Eighteen air cylinders shut the tubes in a synthesizer, and a nineteenth locks its cassette. This part closes them on top and brings each its air through its own pilot valve. Datum: on the cylinder block's centreline, 42 behind the front edge of its top; x right, y back.

- Cylinders, bore 10: x ±9, ±27, ±45 by y -28, -4, 20, and one at (9, 44). Each has an O-ring 14 across outside. A piston nose 3.5 across touches the cover.
- Block top: x ±56, y -42 to 55. M4 threads at x ±36 by y ±12, ±36, and at (0, -36), (22, 46).
- Pilots: base 10 x 22, two ports 5 apart, M2 screws 16 apart, all on the long axis. Centres 6 behind each cylinder; the last 6 to its left, turned 90°.
- Circuit board posts, M3: (±50, -37.5), (±50, 50.5).

Air at 6 to 7 bar comes from the left. 80 a year.

Each pilot has one port 3.5 from its cylinder's axis and one at 8.5. The near one is drilled straight through, inside the bore and clear of the piston's nose. The far ones of a row lie on one line, so one airway feeds six pilots.

The cover is a 6061-T6 plate, 112 x 97 x 10, milled and anodised. Three 5 mm airways cross it, each drilled from both sides, so no hole is deeper than 57. Two more link the rows, and the rear one feeds the last pilot too. Of the eight mouths, seven are plugged with M6 screws and one takes the supply. At 10 thick, 2.5 stays above and below an airway and 2 beside a plug.

At 7 bar each O-ring lifts with 154 x 0.7 = 108 N. Nineteen make 2.05 kN, or 205 N for each of ten M4 screws.

The part in CadQuery (millimetres):

```python
"""Valve cover. Drilled airways feed the pilots; each pilot's other port goes right through to its cylinder."""

import math
import cadquery as cq

VALVE_COLUMNS, VALVE_ROWS = (-45, -27, -9, 9, 27, 45), (-28, -4, 20)
VALVES = [(x, y) for y in VALVE_ROWS for x in VALVE_COLUMNS]
LOCK_AT = (9, 44)
BLOCK_X = 56
BLOCK_Y = (-42, 55)
BLOCK_R = 3
COVER_T = 10
COVER_SCREWS = [(x, y) for x in (-36, 36) for y in (-36, -12, 12, 36)] + [(0, -36), (22, 46)]
AIRWAY_D, AIRWAY_THREAD, LINK_X = 5, 8, (18, 0)  # drilled in the cover and plugged M6; the front and the rear link between the rows
PILOT_OFFSET = 6
PILOT_PORTS = 5
PILOT_SCREWS = 16
PORT_D = 1.5
PILOTS = [(x, y + PILOT_OFFSET, 0) for x, y in VALVES] + [(LOCK_AT[0] - PILOT_OFFSET, LOCK_AT[1], 90)]  # x, y, turn
FEED = PILOT_OFFSET + PILOT_PORTS / 2  # from a bore to its airway
BOARD_POSTS = [(x, y) for x in (-50, 50) for y in (-37.5, 50.5)]
PITCH = {2: 0.4, 2.5: 0.45, 3: 0.5, 4: 0.7, 5: 0.8, 6: 1}
CLEAR = {2: 2.4, 3: 3.4, 4: 4.5}
FORE = (0, -1, 0)
AFT = (0, 1, 0)
LINKS = [((x, y, COVER_T / 2), way, abs(y - VALVE_ROWS[1] - FEED) + 0.5) for x, y, way in zip(LINK_X, BLOCK_Y, (FORE, AFT))]  # the rear link feeds the lock too


def polar(radius, angle, x=0, y=0):
    return (x + radius * math.cos(math.radians(angle)), y + radius * math.sin(math.radians(angle)))


def along_pilots(pitch):
    """Pairs of points on each pilot valve."""
    return [polar(side * pitch / 2, turn + 90, x, y) for x, y, turn in PILOTS for side in (-1, 1)]


def bore(mouth, way, d, depth):
    """A drill for a hole from a face that looks along way."""
    way = cq.Vector(*way)
    return cq.Solid.makeCylinder(d / 2, depth, cq.Vector(*mouth) - way * depth, way)


def tapped(face, points, d, depth):
    """Blind threads; the core hole runs two pitches deeper."""
    return (
        face.pushPoints(points).hole(d, depth)
        .pushPoints(points).hole(d - PITCH[d], depth + 2 * PITCH[d])
    )


ports = along_pilots(PILOT_PORTS)
cover = (
    cq.Workplane("XY")
    .moveTo(0, sum(BLOCK_Y) / 2)
    .rect(2 * BLOCK_X, BLOCK_Y[1] - BLOCK_Y[0])
    .extrude(COVER_T)
    .edges("|Z").fillet(BLOCK_R)
)

# one airway right across the cover for each row, threaded at both ends
airways = (
    cq.Workplane("YZ", origin=(-BLOCK_X, 0, 0))
    .pushPoints([(y + FEED, COVER_T / 2) for y in VALVE_ROWS])
    .circle(AIRWAY_D / 2)
    .extrude(2 * BLOCK_X)
)
cover = cover.cut(airways)
for y in VALVE_ROWS:
    for s in (-1, 1):
        cover = cover.cut(bore((s * BLOCK_X, y + FEED, COVER_T / 2), (s, 0, 0), 6, AIRWAY_THREAD))
for mouth, way, depth in LINKS:
    cover = cover.cut(bore(mouth, way, 6, AIRWAY_THREAD)).cut(bore(mouth, way, AIRWAY_D, depth))

cover = (
    cover.faces(">Z").workplane(origin=(0, 0, COVER_T))
    .pushPoints(ports[::2]).hole(PORT_D, COVER_T)
    .pushPoints(ports[1::2]).hole(PORT_D, COVER_T / 2)
)
cover = tapped(cover, along_pilots(PILOT_SCREWS), 2, 4)
cover = tapped(cover, BOARD_POSTS, 3, 7)
cover = cover.pushPoints(COVER_SCREWS).hole(CLEAR[4], COVER_T)

result = cover
```
